- A removable cover for the fuel tank of a slope mower, between the rear box and the engine.
- Datum: the box's front face and the top of the side walls, on the centre line; sizes are ahead, then up.
- Box: two M6 screws come through it 150 mm either side, 153 up.
- Side walls: M6 threads 313 ahead, 284 either side.
- Tank: from 26 to 242 ahead, 384 wide, its top 141 up.
- Filler neck: 48 mm, 197 ahead and 138 left. Fuel gauge: 32 mm, 147 ahead in the same line. Both must be reached from above.
- Engine starter: 109 mm radius over its feet, about an upright axis 361 ahead with the deck raised; it moves with the deck, to 102 lower and 19 further back, and needs air.
- Sun, rain and branches.
- Yearly need: 300.

One folded sheet can bridge from the box to the walls: up the box's face, forward over the tank, down in front and out into two feet. Three bends in 1.5 mm DC01 do it, with no press tool.

The top falls from 170 to 155 mm, so rain runs off forward, and it stays at least 12 mm above the tank. Its front edge is hollowed in an arc back to 226 mm, in plan 26 mm clear of the starter with the deck raised. With the deck lowered that shrinks to 7 mm, but the starter is then 102 mm further down. The front leg is cut away in the middle, more widely toward the bottom, which leaves the engine air and room to move; only a strip each side reaches the walls.

One slot of 104 × 64 mm serves both neck and gauge. It is centred on their line, 175 mm ahead and 138 left, which gives at least 5 mm round both and a web of 10 mm to the hollowed edge. Centred 181 mm ahead and 143 left, it would pass the gauge by little over 1 mm, less than a moulded tank's fittings may stray, and leave a web of under 6 mm. The rear flange has pressed-in nuts, because its screws come from inside the box. Red paint.

The model, in CadQuery:

```python
"""Tank cover. The box's front face is at x = -211 and the top of the side walls at z = 305; +x is ahead, +y left."""

import math
import cadquery as cq

SIDES = (-1, 1)  # right, left
CLEAR = {3: 3.4, 4: 4.5, 5: 5.5, 6: 6.6, 8: 9, 10: 11, 12: 13}
CLINCH = {4: (5.4, 7.9, 2), 6: (8.7, 11, 4)}  # self-clinching nuts: hole, body, height
CLINCH_HOLE = CLINCH[6][0]
WALL_Y = 305
WALL_T = 4
WALL_TOP = 305
WALL_REAR = -208
INNER_Y = WALL_Y - WALL_T
FOOT_Y = 284
TRAY_T = 3
SHIM_T = 1.5
BOX_Y = INNER_Y - SHIM_T
COVER_T = 1.5
BOX_FRONT = WALL_REAR - TRAY_T
TANK_COVER = [(BOX_FRONT, 445), (BOX_FRONT, 475), (33, 460), (80, WALL_TOP + COVER_T), (124, WALL_TOP + COVER_T)]
TANK_COVER_Y, TANK_COVER_SCREWS, TANK_COVER_FOOT = BOX_Y + 1, [(s * 150, 458) for s in SIDES], 102
WELL_Y = 150
WELL_REAR = 15
LEG_Y = 236
FILLER_SLOT = ((-36, 138), 104, 64)


def beside(points, gap):
    """The line that runs gap to the left of the given one."""
    line = [cq.Vector(*p) for p in points]
    lefts = [cq.Vector(0, 0, 1).cross(b - a).normalized() for a, b in zip(line, line[1:])]
    pairs = zip(lefts[:1] + lefts, lefts + lefts[-1:])
    return [(p + (a + b) * (gap / (1 + a.dot(b)))).toTuple()[:2] for p, (a, b) in zip(line, pairs)]


def facet(p, q):
    """The plane of a sheet that runs from p to q in side view: u along it, v across the machine."""
    along = cq.Vector(q[0] - p[0], 0, q[1] - p[1]).normalized()
    return cq.Plane(origin=(p[0], 0, p[1]), xDir=along, normal=along.cross(cq.Vector(0, 1, 0)))


TANK_TOP = facet(*TANK_COVER[1:3])

_, rear, crease, heel, toe = TANK_COVER
leg, run, drop = facet(crease, heel), math.dist(rear, crease), math.dist(crease, heel)
(sx, sy), length, width = FILLER_SLOT

# The folded sheet: the points run along one face, and the metal lies to their right
far = beside(TANK_COVER, -COVER_T)
cover = cq.Workplane("XZ").polyline(TANK_COVER + far[::-1]).close().extrude(TANK_COVER_Y, both=True)
outer_bends = [rear, crease, far[3]]
inner_bends = [far[1], far[2], heel]
for bends, r in ((outer_bends, 2 * COVER_T), (inner_bends, COVER_T)):
    for x, z in bends:
        cover = cover.edges(cq.selectors.NearestToPointSelector((x, 0, z))).fillet(r)

# Opening for the well, in the top and down through the leg
well_arc = (
    cq.Workplane(TANK_TOP)
    .workplane(offset=-3)
    .moveTo(run - 4, -WELL_Y)
    .threePointArc((run - crease[0] + WELL_REAR, 0), (run - 4, WELL_Y))
    .close()
    .extrude(4)
)
well = (
    cq.Workplane(TANK_TOP)
    .workplane(offset=-200)
    .center(run + 100 - 4, 0)
    .rect(200, 2 * WELL_Y)
    .extrude(205)
)
cover = cover.cut(well_arc).cut(well)

# The opening widens down the leg and runs out through the foot
leg_outline = [
    (6, -WELL_Y),
    (60, -WELL_Y - 14),
    (drop - 6, -LEG_Y),
    (drop + 5, -LEG_Y),
    (drop + 5, LEG_Y),
    (drop - 6, LEG_Y),
    (60, WELL_Y + 14),
    (6, WELL_Y),
]
leg_opening = cq.Workplane(leg).workplane(offset=-3).polyline(leg_outline).close().extrude(4)
for s in SIDES:
    corner = leg.toWorldCoords((60, s * (WELL_Y + 14), -1)).toTuple()
    leg_opening = leg_opening.edges(cq.selectors.NearestToPointSelector(corner)).fillet(80)
foot_opening = cq.Workplane("XY").box(
    toe[0] + 1 - (heel[0] - 4), 2 * LEG_Y, 6, centered=(False, True, False)
).translate((heel[0] - 4, 0, WALL_TOP - 1))
cover = cover.cut(leg_opening).cut(foot_opening)
cover = cover.edges("|Z and >X").fillet(6)

filler = (
    cq.Workplane(TANK_TOP)
    .workplane(offset=-3)
    .center(sx - rear[0], sy)
    .slot2D(length, width)
    .extrude(4)
)
foot_holes = (
    cq.Workplane("XY", origin=(0, 0, WALL_TOP))
    .pushPoints([(TANK_COVER_FOOT, s * FOOT_Y) for s in SIDES])
    .circle(CLEAR[6] / 2)
    .extrude(8, both=True)
)
screw_holes = (
    cq.Workplane("YZ", origin=(BOX_FRONT, 0, 0))
    .pushPoints(TANK_COVER_SCREWS)
    .circle(CLINCH_HOLE / 2)
    .extrude(8, both=True)
)

result = cover.cut(filler).cut(foot_holes).cut(screw_holes)
```
